Sliding sideways into a slot in the plunger of a door-lock actuator, this nut turns the rotation of a screw into push and pull. The slot is centred on the screw's axis, 5.3 mm long along it and 9.2 mm high, with R0.4 corners, through a block 12 mm wide. The nylon screw has three starts, 9.6 mm lead, diameters of 6.8 mm at the crest, 5.8 mm at the pitch line and 4.6 mm at the root, and flanks at 36°. The nut must not turn in the slot, takes blows of up to 240 N both ways, and runs greased at −40 to 80 °C. Annual quantity: 200,000.

A block 11 × 9 × 5 mm fills the slot with 0.2 mm to spare in height, so the slot's top and bottom faces stop it from turning. Its end edges are rounded to R0.4 to clear the slot's corners.

Acetal runs well on greased nylon and is injection moulded. An ordinary internal thread would need a core that unscrews. Here each of the three starts covers only a quarter turn, 270° in all, so no segment hides another when seen along the axis. Two toothed core pins meet along the thread and draw straight out.

The thread reaches in to 5.0 mm and the bore is 7.2 mm, 0.2 mm clear of the screw's root and crest on each side. The bearing area is 0.75 × π × (3.4² − 2.5²) = 12.5 mm², so a 240 N blow presses with 19 MPa.

CAD program (FreeCAD, mm):

```python
"""Nut. Each start is a quarter turn, so that two straight core pins form the thread."""

import FreeCAD as App
import Part
from FreeCAD import Vector
from math import radians, tan

PLAY = 0.2
SLIP = 0.1
BLEND_R = 0.4
LEAD, STARTS, FLANK, CREST_R, PITCH_R, ROOT_R = 9.6, 3, 36, 3.4, 2.9, 2.3  # lead angle 28 degrees: a hand drives it backwards
SCREW_Y = 5.5
NUT_W, NUT_H, NUT_L, NUT_Y, NUT_ARC = 11, 9, 5, 27, 90
NUT_PHASE = 360 * (NUT_Y - SCREW_Y) / LEAD - NUT_ARC / 2 + 180 / STARTS


def ridge(r):
    """Half the width of the screw's thread along the axis, at radius r."""
    return LEAD / STARTS / 4 + (PITCH_R - r) * tan(radians(FLANK))


bore, rise = CREST_R + PLAY, LEAD * NUT_ARC / 360
widths = [(r, LEAD / STARTS / 2 - ridge(r) - PLAY) for r in (ROOT_R + PLAY, bore + SLIP)]
points = [Vector(r, 0, -w) for r, w in widths] + [Vector(r, 0, w) for r, w in widths[::-1]]
profile = Part.makePolygon(points + points[:1])
helix = Part.makeHelix(LEAD, rise, PITCH_R)
start = helix.makePipeShell([profile], True, True).translated(Vector(0, 0, -rise / 2))

nut = Part.makeBox(NUT_W, NUT_H, NUT_L, Vector(-NUT_W / 2, -NUT_H / 2, -NUT_L / 2))
nut = nut.makeFillet(2, [e for e in nut.Edges if e.BoundBox.ZLength > NUT_L / 2])
rims = [e for e in nut.Edges if e.BoundBox.ZLength < NUT_L / 2]
nut = nut.makeFillet(BLEND_R, rims)  # to clear the seat's round corners
nut = nut.cut(Part.makeCylinder(bore, NUT_L + 2, Vector(0, 0, -NUT_L / 2 - 1)))
for i in range(STARTS):
    nut = nut.fuse(start.rotated(Vector(0, 0, 0), Vector(0, 0, 1), NUT_PHASE + 360 * i / STARTS))

result = nut
Part.show(result)
```
